Under a treatment table hangs a steel post, on which two actuators stand. This part carries both of their mounts on the post. Heights count up from its lower end, distances from the post's axis.

- The post is 39.95 mm round and runs right through. It may be drilled up to 5 mm deep.
- Below, at height 0, lies a 20 mm thick arm that becomes one piece with this part. Its end takes 4,000 N vertically, 123 mm out, and twists the part about the post with about 65 Nm.
- Above, at height 102 mm, stands a spacer tube, 45 mm outside and 41 mm inside. A nut under the arm clamps the whole stack.
- A 6 mm lug plate, cut to suit this part, holds a pin 102 mm out at height 57 mm. The pin is pushed toward the post with 6,000 N, at 5° to 37° below level.
- The part must not turn on the post, and must come off for service.
- Indoors, wiped with disinfectant; 60 a year.

Both mounts can be welded on, so weldable S235 is the natural choice. The part is turned and bored from thick tube, which leaves little to cut away.

The bore is 40.1 mm, 0.15 mm over the post. It slides on by hand, yet cannot tilt noticeably over its 102 mm length. The lug's 6,000 N, when nearly level, spreads over 40 × 102 mm, about 1.5 MPa. When it points further down it also tips the sleeve, which the long bore and the clamped end faces resist.

An outside of 52 mm leaves a wall of nearly 6 mm. That gives the lug a solid weld base and an M8 thread almost five turns. The thread sits at height 85 mm, opposite the lug, where a key can reach it. A set screw there stands in a drilled seat in the post and backs up the nut's clamping against the 65 Nm. The bore is left about 0.5 mm small at first and finished to 40.1 mm after welding, as the welds of arm and lug can draw it in by more than its 0.15 mm of play. The thread is cut after welding too.

Chamfers of 1 mm lead the bore onto the post. A low bead, 54 mm across, runs round the upper end.

The part in build123d (millimetres):

```python
"""Post sleeve."""

from functools import cache
from build123d import *

POST_D = 40
SPACER_Z = 502
SLEEVE_Z = 400
SLEEVE_D = 52
SET_SCREW_Z = 485
X, Y, Z = Vector(1, 0, 0), Vector(0, 1, 0), Vector(0, 0, 1)
HIGH = (Align.CENTER, Align.CENTER, Align.MAX)


def at(x, y, z, up=Z, right=None):
    """The place of a piece: its origin, and where its Z and X point."""
    right = right or (Y if abs(up.X) > 0.9 else X)
    return Location(Plane((x, y, z), x_dir=right, z_dir=up))


def holes(d, places, depth=None):
    """Holes in the piece that is being built: through it, or so deep below each place."""
    with Locations(*places):
        if depth:
            Cylinder(d / 2, depth, align=HIGH, mode=Mode.SUBTRACT)
        else:
            Hole(d / 2)


def turned(*corners):
    """A body of revolution about Z through corners (diameter, z)."""
    with BuildPart() as body:
        with BuildSketch(Plane.XZ):
            Polygon(*[(d / 2, z) for d, z in corners], align=None)
        revolve(axis=Axis.Z)
    return body.part


@cache
def make_post_sleeve():
    top, bore = SPACER_Z - SLEEVE_Z, POST_D + 0.1
    with BuildPart() as piece:
        add(turned((bore + 2, 0), (SLEEVE_D, 0), (SLEEVE_D, top - 5), (SLEEVE_D + 2, top - 4), (SLEEVE_D + 2, top - 1), (SLEEVE_D, top), (bore + 2, top), (bore, top - 1), (bore, 1)))
        holes(8, [at(SLEEVE_D / 2, 0, SET_SCREW_Z - SLEEVE_Z, X)], 10)
    return piece.part


result = make_post_sleeve()
```
